The upper cover of a micro servo also mounts it and holds the upper shaft ends. Sizes in mm, origin under the body's centre at its base, z up. It meets the 22.5×10 middle body (R1.05 corners) at z12.6, over 0.37×0.6 lips; M1 screws reach z15.5 at (±10.05,±3.75). The wing frame's face is z15, with 1.8 screws at x±13.85. Bushing at (6.6,0): Ø5.7, flange Ø6.4 under z18.1, 115 N. Jewel Ø1.6×0.4, underside z21.7, at (−4.2,1.64); the Ø0.6 pivot in it reaches z22.3. Pins end at z19.1: Ø0.8 at (−1.07,1.31), (2.07,1.59) and (−1.7,−2.9), Ø1.2 at (1.92,−1.61). Clear these gears: output, radius 3.78, to z16.7; first pin's, radius 2.6, z17.3–18; second and fourth pins', to z16.8; jewel's, radius 2.04, to z19.4. The motor, Ø8 at (−6.3,0), ends at z16.4, its pinion at z19.6; its bracket reaches z17.15 between x−8.2 and −1.4. An arm swings above z21. Height limit z27. Yearly: 20,000.

The jewel sits high and the arm swings low, so the cover is stepped. A tower to z23.8 covers the motor end, and the deck round the output lies at z19.8, 1.2 mm under the arm. The tower's corners are chamfered 1.6 mm toward the arm.

It is injection moulded in PA6-GF30 and parted under the tabs, which are 1.1 mm thick and span 31.2 mm. The gate sits in a 0.5 mm well, so its stub stays below the surface.

The bushing's seat has 14 flats, 5.62 mm across. They crush as it goes in, and so centre and grip it over the mould's tolerance. The flange bears on a 1.7 mm thick pad. Pin seats are cored small and reamed to 0.005 mm under the pins.

The gear on the first pin passes 0.15 mm from the second, so that pin's boss is only half round, on the far side. The end wall is eased round the output wheel.

The model, in build123d:

```python
"""Top case."""

import math
from collections import namedtuple
from build123d import *

LENGTH, WIDTH, HEIGHT = 22.5, 10.0, 23.8
CORNER_R, EDGE_R = 1.05, 0.3
UPPER_SEAM = 12.6
DECK = 19.8
TOWER_X, TOWER_CHAMFER = -1.2, 1.6
TAB_SPAN, TAB_Z, TAB_T, TAB_R, TAB_EDGE_R = 31.2, 15.0, 1.1, 1.5, 0.15
MOUNT_PITCH, MOUNT_D = 27.7, 2.0
GATE_X, GATE_WELL_D, GATE_WELL_DEPTH, GATE_PIP_D, GATE_PIP_H = -3.5, 2.9, 0.5, 0.65, 0.2
OUTPUT = (6.6, 0)
SCREW_X, SCREW_Y, TOWER_HOLE_D = 10.05, 3.75, 1.1
WALL, DRAFT, INNER_R = 0.8, 0.5, 0.3
LIP_T = 0.37
LIP_H = 0.6
SIDE_LIP = 16.4
END_LIP = 4.0
LIP_GRIP = 0.02
PILOT_D = 0.8
PILOT_TOP = 16.2
SCREW_BOSS_R = 1.2
SEAT_TOP = 19.1
SEAT_ROOF = 18.1
SEAT_WALL = 0.75
CORED = 2 / 3
JEWEL_BOSS_D = 3.2
BRACKET_ROOF_T = 0.75
DOWEL = (-1.7, -2.9)
MOTOR = (-6.3, 0)
CAN_L = 12.0
CAN_Z = 4.4
BUSH_D = 5.7
BUSH_Z = 17.5
JEWEL_D = 1.6
JEWEL_T = 0.4
UPPER_JEWEL_Z = 21.7
JEWEL_RELIEF_D = 1.0
JEWEL_RELIEF = 0.45
END_PLAY, WHEEL_ROOM, LEAD_IN = 0.1, 0.15, 0.1  # at each end of a gear, round its tips
PRESS, CRUSH = 0.01, 0.08  # interference: in a reamed hole, and across the flats of a moulded seat
Stage = namedtuple("Stage", "module pinion wheel z face backlash")
STAGES = [Stage(0.14, 10, 28, 18.2, 1.2, 0.03), Stage(0.14, 9, 36, 17.3, 0.65, 0.025), Stage(0.18, 9, 26, 9.1, 1.4, 0.01), Stage(0.2, 9, 23, 10.75, 2.5, 0.008), Stage(0.3, 9, 24, 13.7, 3.0, 0.012)]
SHIFT = 0.4
PINION_ADDENDUM = 0.9
FIRST_ANGLE, SECOND_ANGLE, LAST_ANGLE = 38, -6, 199  # motor to gear 1, gear 1 to gear 2, output to gear 4
THIN_PIN_D = 0.8
THICK_PIN_D = 1.2
GEAR_TOP = 16.8
ON_FLOOR = (Align.CENTER, Align.CENTER, Align.MIN)
SCREWS = [(sx * SCREW_X, sy * SCREW_Y) for sx in (-1, 1) for sy in (-1, 1)]
CAN_TOP = CAN_Z + CAN_L
BRACKET_TOP = CAN_TOP + BRACKET_ROOF_T


def polar(origin, distance, angle):
    return origin[0] + distance * math.cos(math.radians(angle)), origin[1] + distance * math.sin(math.radians(angle))


def bearing(a, b):
    return math.degrees(math.atan2(b[1] - a[1], b[0] - a[0]))


def tip_r(stage, wheel):
    return stage.module * (stage.wheel / 2 + 1 - SHIFT if wheel else stage.pinion / 2 + PINION_ADDENDUM + SHIFT)


def centres(stage):
    return stage.module * (stage.pinion + stage.wheel) / 2


def lay_out_train():
    """The six axes from motor to output, and the turn of each gear that puts its teeth in mesh."""
    apart = [centres(s) for s in STAGES]
    first = polar(MOTOR, apart[0], FIRST_ANGLE)
    second = polar(first, apart[1], SECOND_ANGLE)
    fourth = polar(OUTPUT, apart[4], LAST_ANGLE)
    span = math.dist(second, fourth)
    swing = math.degrees(math.acos((apart[2] ** 2 + span ** 2 - apart[3] ** 2) / (2 * apart[2] * span)))
    axes = [MOTOR, first, second, polar(second, apart[2], bearing(second, fourth) + swing), fourth, OUTPUT]
    turns = [0.0]
    for s, a, b in reversed(list(zip(STAGES, axes, axes[1:]))):
        line = bearing(a, b)
        turns.insert(0, (line - (180 - s.wheel * (line + 180 - turns[0])) / s.pinion) % (360 / s.pinion))
    return axes, turns


AXES, TURNS = lay_out_train()
FIRST, SECOND, THIRD, FOURTH = AXES[1:5]
PINS = [(SECOND, THIN_PIN_D), (THIRD, THIN_PIN_D), (FOURTH, THICK_PIN_D)]
UPPER_SEATS = [(at, d - PRESS / 2, mouth, SEAT_TOP) for (at, d), mouth in zip([*PINS, (DOWEL, THIN_PIN_D)], (SEAT_ROOF, SEAT_ROOF, GEAR_TOP + END_PLAY, BRACKET_TOP + END_PLAY))]


def level(z):
    return Plane.XY.offset(z)


def post(at, d, z0, z1, mode=Mode.ADD):
    """An upright round boss or hole."""
    with Locations((*at, z0)):
        Cylinder(d / 2, z1 - z0, align=ON_FLOOR, mode=mode)


def lead_in(at, d, z, way, size=LEAD_IN):
    """Chamfers the mouth at z of a hole that runs up (way 1) or down (-1) from there."""
    with Locations(Plane((*at, z), z_dir=(0, 0, way))):
        Cone(d / 2 + size, d / 2 - size, 2 * size, align=ON_FLOOR, mode=Mode.SUBTRACT)


def drill_for(d):
    return round(CORED * d, 1)


def pin_seat(at, d, mouth, floor, reamed):
    """A pin's blind seat as it is moulded, or after reaming; it ends in the drill's point."""
    way, core_d = math.copysign(1, floor - mouth), drill_for(d)
    post(at, d if reamed else core_d, min(mouth, floor), max(mouth, floor), Mode.SUBTRACT)
    lead_in(at, d, mouth, way)
    if reamed:
        with Locations(Plane((*at, floor), z_dir=(0, 0, way))):
            Cone(core_d / 2, 0, core_d / 2 / math.tan(math.radians(59)), align=ON_FLOOR, mode=Mode.SUBTRACT)


def seat(at, z, d, flats, depth):
    """A moulded seat for a round piece, from its mouth at z: its flats crush, and so grip and centre it over the mould's tolerance."""
    with BuildSketch(mode=Mode.PRIVATE) as section:
        Circle(d / 2 + CRUSH / 2)
        RegularPolygon((d - CRUSH) / 2, flats, major_radius=False, mode=Mode.INTERSECT)
    extrude(Pos(*at, z) * section.sketch, depth, mode=Mode.SUBTRACT)
    lead_in(at, d, z, math.copysign(1, depth))


def lips(play=0.0):
    """Plan of the half laps along the four walls; with play, of the rebates that take them."""
    inner = 2 * WALL + 2 * abs(play)
    with BuildSketch(mode=Mode.PRIVATE) as plan:
        Rectangle(SIDE_LIP + 4 * abs(play), WIDTH - 2 * (WALL - LIP_T - play))
        Rectangle(LENGTH - 2 * (WALL - LIP_T - play), END_LIP + 4 * abs(play))
        Rectangle(LENGTH - inner, WIDTH - inner, mode=Mode.SUBTRACT)
    return plan.sketch


def inside_plan():
    """Plan of the room between the walls and the four screw bosses."""
    with BuildSketch(mode=Mode.PRIVATE) as plan:
        Rectangle(LENGTH - 2 * WALL, WIDTH - 2 * WALL)
        with Locations(*SCREWS):
            Circle(SCREW_BOSS_R, mode=Mode.SUBTRACT)
        fillet(plan.vertices(), INNER_R + LEAD_IN)
    return plan.sketch


def beside_tower(inset=0.0):
    """Plan of all that lies on the output's side of the tower's chamfered wall."""
    x, chamfer_sum = TOWER_X - inset, TOWER_X + WIDTH / 2 - TOWER_CHAMFER - inset * math.sqrt(2)
    half = [(x, chamfer_sum - x), (chamfer_sum - WIDTH, WIDTH), (LENGTH, WIDTH)]
    with BuildSketch(mode=Mode.PRIVATE) as plan:
        Polygon(*[(u, -v) for u, v in half], *reversed(half), align=None)
    return plan.sketch


def half_boss(d, angle):
    """Plan of the half of a boss that lies toward the angle."""
    with BuildSketch(mode=Mode.PRIVATE) as half:
        Circle(d / 2)
        Rectangle(d, d, rotation=angle, align=(Align.MIN, Align.CENTER), mode=Mode.INTERSECT)
    return half.sketch


reamed = True

thin_boss, thick_boss = THIN_PIN_D + 2 * SEAT_WALL, THICK_PIN_D + 2 * SEAT_WALL
with BuildPart() as room:
    extrude(level(UPPER_SEAM) * inside_plan(), HEIGHT - WALL - UPPER_SEAM, taper=DRAFT)
    fillet(room.edges().group_by(Axis.Z)[-1], INNER_R - LEAD_IN)
    extrude(level(DECK - WALL) * beside_tower(WALL), HEIGHT - DECK + WALL, taper=-DRAFT, mode=Mode.SUBTRACT)
    # The end wall is eased round the output wheel
    with BuildSketch(level(BUSH_Z - END_PLAY)):
        with Locations(OUTPUT):
            Circle(tip_r(STAGES[4], wheel=True) + WHEEL_ROOM)
    extrude(amount=UPPER_SEAM - BUSH_Z + END_PLAY, taper=-DRAFT / 2)
    # Pad under the deck for the bushing and the upper seats
    with BuildSketch(level(SEAT_ROOF)):
        with Locations((THIRD[0] - thin_boss / 2, 0)):
            Rectangle(LENGTH, WIDTH, align=(Align.MIN, Align.CENTER))
        with Locations((TOWER_X - WALL, SECOND[1])):
            Rectangle(LENGTH / 2, thin_boss, align=(Align.MIN, Align.CENTER))
    extrude(amount=DECK - WALL - SEAT_ROOF, mode=Mode.SUBTRACT)
    # Bosses over the fourth and third gears, the fourth's ribbed to the side wall; the second wheel passes the third's open side
    with BuildSketch(level(GEAR_TOP + END_PLAY)):
        with Locations(FOURTH):
            Circle(thick_boss / 2)
            Rectangle(THICK_PIN_D, WIDTH / 2, align=(Align.CENTER, Align.MAX))
        with Locations(THIRD):
            add(half_boss(thin_boss, 0))
    extrude(amount=SEAT_ROOF - GEAR_TOP, mode=Mode.SUBTRACT)
    # Boss of the dowel, along the tower's wall
    with BuildSketch(level(BRACKET_TOP + END_PLAY)):
        with Locations(DOWEL):
            Circle(thin_boss / 2)
            Rectangle(thin_boss, WIDTH / 2, align=(Align.CENTER, Align.MAX))
    extrude(amount=HEIGHT - BRACKET_TOP, taper=-DRAFT, mode=Mode.SUBTRACT)
    # Pad under the gate well and boss of the upper jewel
    post((GATE_X, 0), GATE_WELL_D + 2 * WALL, HEIGHT - GATE_WELL_DEPTH - WALL, HEIGHT, Mode.SUBTRACT)
    with BuildSketch(level(UPPER_JEWEL_Z)):
        SlotCenterPoint((TOWER_X, FIRST[1]), FIRST, JEWEL_BOSS_D)
    extrude(amount=HEIGHT - UPPER_JEWEL_Z, mode=Mode.SUBTRACT)
with BuildPart() as tabs:
    with BuildSketch(level(TAB_Z)):
        RectangleRounded(TAB_SPAN, WIDTH, TAB_R)
    extrude(amount=TAB_T, taper=DRAFT)
    fillet(tabs.edges().group_by(Axis.Z)[-1], TAB_EDGE_R)
with BuildPart() as case:
    with BuildSketch(level(TAB_Z)) as outline:
        RectangleRounded(LENGTH, WIDTH, CORNER_R)
    extrude(amount=HEIGHT - TAB_Z, taper=DRAFT)
    extrude(level(DECK) * beside_tower(), HEIGHT - DECK + 1, taper=-DRAFT, mode=Mode.SUBTRACT)
    tops = [f for f in case.faces().filter_by(Plane.XY) if f.center().Z > TAB_Z + 1]
    fillet([e for f in tops for e in f.edges() if e.center().Z > DECK + 1 or e.center().X > TOWER_X + 1], EDGE_R)
    extrude(outline.sketch, TAB_Z - UPPER_SEAM, dir=(0, 0, -1))
    # Mounting tabs
    add(tabs.part)
    with Locations(level(TAB_Z + TAB_T)), GridLocations(MOUNT_PITCH, 0, 2, 1):
        Hole(MOUNT_D / 2)
    add(room.part, mode=Mode.SUBTRACT)
    extrude(level(UPPER_SEAM) * lips(-LIP_GRIP), LIP_H + END_PLAY, mode=Mode.SUBTRACT)
    # Gate well with its pip
    post((GATE_X, 0), GATE_WELL_D, HEIGHT - GATE_WELL_DEPTH, HEIGHT, Mode.SUBTRACT)
    post((GATE_X, 0), GATE_PIP_D, HEIGHT - GATE_WELL_DEPTH, HEIGHT - GATE_WELL_DEPTH + GATE_PIP_H)
    # Bearing seats
    seat(OUTPUT, SEAT_ROOF, BUSH_D, 14, DECK - SEAT_ROOF)
    seat(FIRST, UPPER_JEWEL_Z, JEWEL_D, 4, JEWEL_T)
    post(FIRST, JEWEL_RELIEF_D, UPPER_JEWEL_Z, UPPER_JEWEL_Z + JEWEL_T + JEWEL_RELIEF, Mode.SUBTRACT)
    for upper in UPPER_SEATS:
        pin_seat(*upper, reamed)
    post(THIRD, THIN_PIN_D + 2 * LEAD_IN, GEAR_TOP, SEAT_ROOF, Mode.SUBTRACT)
    # Screw pilots core their bosses up to the deck; the two under the tower run out at its top
    for at in SCREWS:
        post(at, PILOT_D, UPPER_SEAM, DECK - WALL, Mode.SUBTRACT)
        lead_in(at, PILOT_D, UPPER_SEAM, 1)
    for at in SCREWS[:2]:
        post(at, TOWER_HOLE_D, PILOT_TOP, HEIGHT, Mode.SUBTRACT)

result = case.part
```
